In a small drone this part guides the sliding battery and carries the flight board above it. Datum: the pack's front lower edge when home, on the centre plane; y runs to the tail, z up.

- Pack: 28.4 mm wide, 13.4 mm high, enters from the tail. Rails below carry it at z −0.1.
- Plug: 10 × 5 mm, centred at z 8.4, its face at y −0.6, hanging from the board. Two contact blades stand 4.5 mm out of that face toward the tail, and come down with the plug. Its flange is 12.4 mm wide, its face toward the tail at y −1.9. Drawing the pack out can pull it toward the tail with 10 N. The pack's nose must meet it centred.
- Board: underside at z 18.0, 1.4 mm screws at (±9.5, 2.2) and (±9.5, 27.2). It is pressed down at (0, 17.2) by a switch and at (±4.2, 37) by plugs.
- Lower shell: posts for 1.4 mm screws at (±8.8, −4.7), tops at z −0.1; side walls at x ±17.4. Ribs across its floor at y 5.7 and 28.7 carry this part at z −0.1; from x ±15.8 outward they stand up to z 1.1.
- Upper shell: two ribs at x ±9, from y 62.1 to the tail, undersides at z 14.8, hold this part's tail end down.
- Two pairs of 0.7 mm leads cross the roof at (±11, 45.7).

200,000 a year.

One part that touches pack, plug and board keeps the plug in line with the pack. It is an ABS moulding, an upside-down trough with 1.1 mm walls, open below and at the tail.

The pack has at least 0.25 mm of room at the sides and above, so it slides in easily. Ramped ribs cut that to 0.1 mm, above the pack over most of its length and at the sides near the nose, and the contacts meet centred.

The front wall has a notch, open at the top, into which the plug drops with the board. Its flange lies in front of the wall, about 0.1 mm away. When the pack is drawn out the flange bears on the wall, and the solder joints are spared.

Four bosses hold the board at z 18. Plain posts stand under the switch and the rear plugs. The strips of roof that carry them give too, so they lessen the board's bending there but don't stop it. Two lugs at the front take the screws to the shell, and the upper shell's ribs hold the tail end down. Small pairs of posts hold the leads, and three windows pierce the roof.

CAD program (FreeCAD, mm):

```python
"""Battery tunnel. The brief's datum, the pack's front lower edge, lies at Y -14.7 and Z 19.2 here; the axes point the same way."""

import math
import FreeCAD as App
import Part
from FreeCAD import Vector

WALL = 1.0
RIB = 1.0
DRAFT = 0.75
SHUT_OFF = 2.5  # draft of notches, where the mould's halves meet
PLAY = 0.1
SMALL_SCREW, SMALL_LENGTH = 1.4, 4
PILOT = 0.8  # pilot hole over screw diameter
BOSS_D = 3.0
TAIL_Y = 54.4
BUTTON_Y = 2.5
PACK_W, PACK_H, PACK_FRONT, PACK_Z = 28.4, 13.4, -14.7, 19.2
PACK_SPLIT = 27.6
SOCKET_SIZE = (10, 5, 5)
PLUG_Y = PACK_FRONT - 0.6
CONTACT_LONG = 4.5
TUNNEL_WALL, TUNNEL_FRONT, TUNNEL_END = 1.1, PLUG_Y - 1.1, TAIL_Y - 5
TUNNEL_HALF, TUNNEL_TOP = PACK_W / 2 + 0.25 + TUNNEL_WALL, PACK_Z + PACK_H + 0.25 + TUNNEL_WALL
TUNNEL_LUG = (8.8, -19.4)
RAIL_X = 12.6
LEAD_CLIP = (11, 31)  # on the tunnel, for the rear motors' leads
BOARD_Z = 37.2
BOARD_T = 1.0
BOARD_Y = (-30, 25)
MOTOR_SOCKETS = {"front": (8.3, BOARD_Y[0]), "rear": (4.2, BOARD_Y[1])}  # mouths of the left sockets on the flight board
BOARD_SCREWS = [(x, y) for y in (-12.5, 12.5) for x in (9.5, -9.5)]
MOTOR_LEAD_D = 0.7


def outline(corners, inset=0.0, z=0.0):
    """A closed outline of lines and arcs round corners (x, y, radius), anticlockwise, moved in by inset."""
    points = [Vector(x, y, z) for x, y, _ in corners]
    edges, ends = [], []
    for i, point in enumerate(points):
        a = (point - points[i - 1]).normalize()
        b = (points[(i + 1) % len(points)] - point).normalize()
        turn = math.atan2(a.cross(b).z, a.dot(b))
        inward = Vector(-a.y - b.y, a.x + b.x, 0).normalize()
        here = point + inward * (inset / math.cos(turn / 2))
        r = corners[i][2] and max(corners[i][2] - math.copysign(1, turn) * inset, 0.15)
        run = r * math.tan(abs(turn) / 2)
        ends.append((here - a * run, here + inward * math.copysign(r / math.cos(turn / 2) - r, turn), here + b * run))
    for i, (start, middle, end) in enumerate(ends):
        if corners[i][2]:
            edges.append(Part.Arc(start, middle, end).toShape())
        edges.append(Part.LineSegment(end, ends[(i + 1) % len(ends)][0]).toShape())
    return Part.Wire(edges)


def mirrored(corners):
    return [(-x, y, r) for x, y, r in reversed(corners)]


def pair(x, y):
    return [(x, y), (-x, y)]


def rectangle(x0, x1, y0, y1, r=0):
    (x0, x1), (y0, y1) = sorted((x0, x1)), sorted((y0, y1))
    return [(x0, y0, r), (x1, y0, r), (x1, y1, r), (x0, y1, r)]


def lean(height, draft=DRAFT):
    return abs(height) * math.tan(math.radians(draft))


def block(corners, base, end, draft=0.0):
    """The outline at height base, drawn to height end and narrowing by draft."""
    if not draft:
        return Part.Face(outline(corners, 0, base)).extrude(Vector(0, 0, end - base))
    return Part.makeLoft([outline(corners, 0, base), outline(corners, lean(end - base, draft), end)], True, True)


def box(x0, x1, y0, y1, base, end, draft=0.0, r=0):
    return block(rectangle(x0, x1, y0, y1, r), base, end, draft)


def post(at, d, tip, root, draft=DRAFT):
    """A round boss or core pin of diameter d at its tip, growing toward its root."""
    start, way = Vector(*at, tip), Vector(0, 0, math.copysign(1, root - tip))
    if not draft:
        return Part.makeCylinder(d / 2, abs(root - tip), start, way)
    return Part.makeCone(d / 2, d / 2 + lean(root - tip, draft), abs(root - tip), start, way)


def pin(at, d, z0, z1):
    return post(at, d, z0, z1, 0)


def pilot(at, screw, length, mouth, way):
    """The cored hole of a self-tapping screw, with a lead-in."""
    lead = Part.makeCone(screw / 2 + 0.05, screw * PILOT / 2, 0.25, Vector(*at, mouth), Vector(0, 0, way))
    return lead.fuse(pin(at, screw * PILOT, mouth, mouth + way * (length + 0.5)))


def along_x(profile, x0, x1):
    """A side profile of corners (y, z), drawn from x0 to x1."""
    points = [Vector(x0, y, z) for y, z in profile]
    return Part.Face(Part.makePolygon(points + points[:1])).extrude(Vector(x1 - x0, 0, 0))


def crank_side(kind, side=1):
    """The way along Y from a socket's mouth into the socket: 1 at the board's front, -1 at its rear."""
    return side if kind == "front" else -side


def sided(corners, side):
    return corners if side > 0 else mirrored(corners)


def socket_posts(kind, floor):
    """They take the push on the motors' plugs off the flight board."""
    x, mouth = MOTOR_SOCKETS[kind]
    return [post(at, 1.6, BOARD_Z - 0.03, floor - 0.5) for at in pair(x, mouth + 2.5 * crank_side(kind))]


def tunnel_body(wall=0.0):
    body = box(wall - TUNNEL_HALF, TUNNEL_HALF - wall, TUNNEL_FRONT + wall, TAIL_Y, TUNNEL_TOP - wall, PACK_Z - PLAY - wall, -DRAFT)
    return body.common(box(-30, 30, -40, TUNNEL_END, TUNNEL_TOP + 1, 0, -SHUT_OFF))


def plug_notch():
    """The plug comes down into it with the flight board."""
    half = SOCKET_SIZE[0] / 2 + 0.05
    return box(-half, half, TUNNEL_FRONT - 1, PLUG_Y + CONTACT_LONG + 3, PACK_SPLIT - SOCKET_SIZE[2] / 2 - PLAY, TUNNEL_TOP + 1, -SHUT_OFF)


base = PACK_Z - PLAY
parts = [box(x - 2.2, x + 2.2, y - 2, TUNNEL_FRONT + 0.9, base, base + WALL, r=0.8) for x, y in pair(*TUNNEL_LUG)]
parts += [post(at, BOSS_D, BOARD_Z, TUNNEL_TOP - 0.5) for at in BOARD_SCREWS]
parts += [post((0, BUTTON_Y), 1.6, BOARD_Z, TUNNEL_TOP - 0.5), *socket_posts("rear", TUNNEL_TOP)]  # under the switch and the sockets
parts += [post((x, y + way * (MOTOR_LEAD_D + 0.78)), 1.6, TUNNEL_TOP + 3, TUNNEL_TOP - 0.5) for x, y in pair(*LEAD_CLIP) for way in (1, -1)]
tunnel = tunnel_body().multiFuse(parts).removeSplitter()
tunnel = tunnel.cut(tunnel_body(TUNNEL_WALL))

# Ramped ribs take the play out above the pack, and centre its nose before the plug
low, near, wall = PACK_Z + PACK_H + PLAY, PACK_W / 2 + PLAY - lean(TUNNEL_TOP - 0.5 - PACK_SPLIT), TUNNEL_HALF - TUNNEL_WALL / 2
ribs = [along_x([(PLUG_Y - 0.5, low), (TUNNEL_END - 3, low), (TUNNEL_END - 0.5, low + 0.3), (PLUG_Y - 0.5, low + 0.3)], x - RIB / 2, x + RIB / 2) for x in (RAIL_X - 1, 1 - RAIL_X)]
ribs += [block(sided([(near, PLUG_Y - 0.5, 0), (wall, PLUG_Y - 0.5, 0), (wall, PLUG_Y + 13, 0), (wall - PLAY * 5, PLUG_Y + 13, 0), (near, PLUG_Y + 8, 0)], side), TUNNEL_TOP - 0.5, base + 1, DRAFT) for side in (1, -1)]
tunnel = tunnel.multiFuse(ribs).removeSplitter()

holes = [pin(at, SMALL_SCREW + 0.2, 0, 30) for at in pair(*TUNNEL_LUG)] + [pilot(at, SMALL_SCREW, SMALL_LENGTH - BOARD_T, BOARD_Z, -1) for at in BOARD_SCREWS]
holes += [plug_notch()]
holes += [box(-6.5, 6.5, y0, y1, TUNNEL_TOP - 2, TUNNEL_TOP + 1, r=2) for y0, y1 in ((-10, -2), (7, 20), (28, 43))]
tunnel = tunnel.cut(holes).removeSplitter()

result = tunnel
Part.show(result)
```
